- Carries one end of a folding rear arm's hinge pin on a spraying quadcopter. One plate lies on top of each side beam and one below; all four are to be alike, so 8,000 a year.
- Datum: x outward from the aircraft's centreline, y rearward from the rotors' centre.
- Side beam: x = 100 to 120, with M5 threads at (110, −11), (110, 6) and (110, 23), and 6 mm dowels at (110, 36) and (110, −24).
- Hinge pin: 8 mm, at (148.8, 11.5).
- Two stop posts with M5 threads: (127.6, 9.1) and (132.6, 33.4).
- Lock plunger, M16×1.5, in the lower plates: (168.8, −19.6). It holds 300 N sideways.
- Peak lift puts 2.2 kN on the pin, along a line 56° from x toward the rear, either way.
- Keep outboard of x = 100. The tank rests 9 mm above the beam, and screw heads must pass under it.

Four alike, 8,000 a year, pay for a tool that pierces and blanks the plate in one stroke. It is 6061-T6, 4 mm thick: the pin bears with 2,200 / (8 × 4) = 69 MPa, and a low M5 head still passes under the tank.

The dowels, not the screws, take the shear. The one at y = 36 sits in a reamed round hole and carries 1.84 kN along y and 0.45 along x, together 1.9 kN or 67 MPa. The other sits in a broached slot, 6.02 × 7 mm, long toward the first, so a small error in their distance cannot jam the plate.

The pin's hole is reamed in the same jig, which keeps upper and lower holes in line. Every plate gets the M16 thread, though only the lower ones use it; that keeps one part number. The inner edge stands at x = 100.5, and the outline tapers round the pin, the posts and the lock.

CAD program (FreeCAD, mm):

```python
"""Hinge plate."""

import math
import FreeCAD as App
import Part
from FreeCAD import Vector

MOTOR_SPREAD = 548  # each rotor axis from the centre, in X and in Y
HEADING = {"front": -33, "rear": 56}  # of the +X arms, from the X axis
REACH = {"front": 548, "rear": 668}  # hinge to rotor axis, along the tube
FOLD = {"front": 100, "rear": 34}
CLEAR = {3: 3.4, 4: 4.5, 5: 5.5}  # clearance holes by thread
LEAD_IN = 0.4
BEAM_W = 20
BAY_X = 100  # inner face of the side beams
BEAM_X = BAY_X + BEAM_W / 2
PLATE = 4
DOWEL_D = 6
HINGE_DOWEL_Y = (36, -24)
SLOT_L, SLOT_W, SLOT_R = 7, 6.02, 2  # a plate has a hole for one dowel and a slot, along the line of the two, for the other
HINGE_PLATE_X = BAY_X + 0.5  # keeps the plate outboard of the beam's inner face
HINGE_PLATE_EDGE = [(HINGE_PLATE_X, -33), (195, -41), (163, 22), (138, 45), (HINGE_PLATE_X, 60)]
HINGE_SCREW_Y = (-11, 6, 23)
KNUCKLE_L = 60
CHEEK_Y = (-13, 40)
PIN_Y, PIN_D = 31, 8
LOCK_ARM = {"front": 35, "rear": 37}
LOCK_D = 8
LOCK_THREAD = 16
SHELF_W = 3
POST_HOLE = 5.1
POST_TOUCH = (-14, 22)
BUFFER_D, STOP_PAST = 14, 0.5  # a knuckle meets the stop's sleeve so many degrees past its lock, and the pin drops in free of side load


def polar(radius, angle):
    return Vector(radius * math.cos(math.radians(angle)), radius * math.sin(math.radians(angle)), 0)


def outline(points, radii):
    """A face with these corners, rounded by one radius each."""
    pts = [Vector(x, y, 0) for x, y in points]
    corners = []
    for a, b, c, r in zip(pts[-1:] + pts, pts, pts[1:] + pts[:1], radii):
        u, v = (a - b).normalize(), (c - b).normalize()
        half = u.getAngle(v) / 2
        corners.append((b + u * (r / math.tan(half)), b + (u + v).normalize() * (r / math.sin(half) - r), b + v * (r / math.tan(half))))
    edges = []
    for here, ahead in zip(corners, corners[1:] + corners[:1]):
        edges.append(Part.Arc(*here).toShape())
        edges.append(Part.LineSegment(here[-1], ahead[0]).toShape())
    return Part.Face(Part.Wire(edges))


def rectangle(x0, x1, y0, y1):
    return [(x0, y0), (x1, y0), (x1, y1), (x0, y1)]


def rotor_axis(kind):
    return Vector(MOTOR_SPREAD, math.copysign(MOTOR_SPREAD, HEADING[kind]), 0)


def hinge_point(kind, x, y, turned_by=0):
    """A point of the knuckle in plan, with the arm open or folded so far."""
    pin = rotor_axis(kind) - polar(REACH[kind], HEADING[kind]) + polar(PIN_Y, HEADING[kind] + 90)
    spot = pin + polar(x, HEADING[kind] + turned_by) + polar(y - PIN_Y, HEADING[kind] + turned_by + 90)
    return spot.x, spot.y


def lock_point(kind):
    """Where the lock pin enters the open knuckle; when the arm is folded, the same pin stands on the shelf in the knuckle's tail."""
    behind = math.degrees(math.acos(-(KNUCKLE_L / 2 - SHELF_W + LOCK_D / 2 + 0.1) / LOCK_ARM[kind]))
    spot = Vector(0, PIN_Y, 0) + polar(LOCK_ARM[kind], FOLD[kind] - behind)
    return spot.x, spot.y


SWING = {kind: (-STOP_PAST, angle + STOP_PAST) for kind, angle in FOLD.items()}
POST_Y = CHEEK_Y[1] + BUFFER_D / 2
REAR_STOPS = [hinge_point("rear", x, POST_Y, turned_by=angle) for x, angle in zip(POST_TOUCH, SWING["rear"])]


def plate_holes(points, d):
    return [Part.makeCylinder(d / 2, PLATE, Vector(x, y, 0)) for x, y in points]


def reamed_holes(points, d):
    """Holes with a lead-in at the top of the plate."""
    mouths = [Part.makeCone(d / 2 + LEAD_IN, d / 2 - LEAD_IN, 2 * LEAD_IN, Vector(x, y, PLATE), Vector(0, 0, -1)) for x, y in points]
    return plate_holes(points, d) + mouths


def dowel_slot(dowels):
    x, y = dowels[1]
    corners = rectangle(x - SLOT_W / 2, x + SLOT_W / 2, y - SLOT_L / 2, y + SLOT_L / 2)
    return outline(corners, [SLOT_R] * 4).extrude(Vector(0, 0, PLATE))


HINGE_PLATE_SCREWS = [(BEAM_X, y) for y in HINGE_SCREW_Y]
HINGE_DOWELS = [(BEAM_X, y) for y in HINGE_DOWEL_Y]
HINGE_PLATE_HOLES = [*plate_holes(HINGE_PLATE_SCREWS, CLEAR[5]), *reamed_holes(HINGE_DOWELS[:1], DOWEL_D), *reamed_holes([hinge_point("rear", 0, PIN_Y)], PIN_D),
                     *plate_holes(REAR_STOPS, POST_HOLE), *plate_holes([hinge_point("rear", *lock_point("rear"))], LOCK_THREAD)]
HINGE_PLATE_RADII = [3, 13, 12, 10, 3]

plate = outline(HINGE_PLATE_EDGE, HINGE_PLATE_RADII).extrude(Vector(0, 0, PLATE))
for tool in [*HINGE_PLATE_HOLES, dowel_slot(HINGE_DOWELS)]:
    plate = plate.cut(tool)

result = plate.removeSplitter()
Part.show(result)
```
